Five soft air tubes, each 5 mm thick, run over the back of a glove's wrist. A band must hold them down and tighten the glove's cuff at the same time.

- Datum: the middle of the band's inner face, over the tubes.
- Wrist, cuff and tubes together are 68 mm wide at mid-band and 60 mm deep. Each side leans out 9 degrees toward the hand.
- The cuff beneath is 45 mm wide along the forearm. The band is sewn to it at one place on the thumb side.
- The girth may grow by 30 mm between wearers, and the band must still hold.
- The wearer's helper opens and closes it with one hand, and must be able to free the tubes before washing.
- Yearly need: 30,000.

A buckle would need a fixed end and a second part. Back-to-back hook and loop tape closes on itself at any girth, so the band is a single strip, 1.5 mm thick and die-cut flat.

It is 45 mm wide, to cover the cuff, and about 310 mm long. It starts 10 mm past the middle of the palm side, goes once round, and runs on under the wrist and up the far side. The ends lap by about 76 mm. A wrist 30 mm larger leaves some 46 mm of lap, still about the band's own width.

Its inner corners are 13 mm over the tubes and 21 mm round the palm side. The sides follow the 9 degree taper, so both edges bear on the cuff. Opened, it frees all five tubes at once.

The part in build123d (millimetres):

```python
"""Wrist band."""

import math
from build123d import *

CLOTH = 2  # thickness of the cuff and its flap, which lie under the band
PATCH_T = 1.5
BAND_W, BAND_T = 45, 1.5  # back-to-back hook and loop, which closes on itself
BAND_HALF, BAND_TAPER, BAND_SKEW = 33.6, 9, 5.5  # each side leans out toward the knuckles, and both toward the thumb
BAND_DEEP, BAND_RADII = 60, (13, 21)  # to its inner end; over the tubes and round the palm side
BAND_ENDS = (10, -20)  # the inner end passes the middle, the outer runs up the far side: they lap by 75 mm
CUFF_DEEP, CUFF_RADIUS, CUFF_TONGUE, FLAP_END = 24, 17, -4, 15
PAST = -8  # each side of a wrap is drawn on past the middle, and trimmed there


def wraps():
    """The strips round the wrist: each one's thickness, and its runs as (side, middle line as (out, up), radii of its corners)."""
    side, floor, corner = BAND_HALF - CLOTH / 2, -CUFF_DEEP - CLOTH / 2, CUFF_RADIUS + CLOTH / 2
    flap = floor - CLOTH - PATCH_T
    out, top, low = BAND_HALF + BAND_T / 2, BAND_T / 2, -BAND_DEEP - BAND_T / 2
    upper, lower = (radius + BAND_T / 2 for radius in BAND_RADII)
    lap = BAND_T + 0.1
    return {
        "Cuff": (CLOTH, [(-1, [(side, 0), (side, floor), (PAST, floor)], [corner]), (1, [(PAST, floor), (side - CLOTH, floor), (side - CLOTH, CUFF_TONGUE)], [corner])]),
        "Cuff flap": (CLOTH, [(-1, [(FLAP_END, flap), (PAST, flap)], []), (1, [(PAST, flap), (side, flap), (side, 0)], [corner + CLOTH])]),
        "Wrist band": (BAND_T, [(-1, [(BAND_ENDS[0], low), (PAST, low)], []),
                                (1, [(PAST, low), (out, low), (out, top), (PAST, top)], [lower, upper]),
                                (-1, [(PAST, top), (out, top), (out, low - lap), (PAST, low - lap)], [upper, lower]),
                                (1, [(PAST, low - lap), (out + lap, low - lap), (out + lap, BAND_ENDS[1])], [lower + lap])]),
    }


def wrap_taper(name, side):
    """The band lies square to the wrist, the cuff and its flap square to the hand."""
    return BAND_TAPER - (0 if name == "Wrist band" else side * BAND_SKEW)


name = "Wrist band"

thick, runs = wraps()[name]
with BuildPart() as strip:
    for side, line, radii in runs:
        lean = math.tan(math.radians(wrap_taper(name, side)))
        section = Plane((0, 0, 0), x_dir=(side, -lean, 0), z_dir=(-lean, -side, 0))
        with BuildLine(section.offset(-BAND_W), mode=Mode.PRIVATE) as middle:
            FilletPolyline(*line, radius=radii) if radii else Line(*line)
        half = Solid.make_box(2 * BAND_HALF, BAND_W, 4 * BAND_DEEP, Plane(((side - 1) * BAND_HALF, -BAND_W / 2, -2 * BAND_DEEP)))
        for edge in middle.edges():
            thicken((Face.extrude(edge, section.z_dir * 2 * BAND_W) & half).face(), amount=thick / 2, both=True)

result = strip.part
```
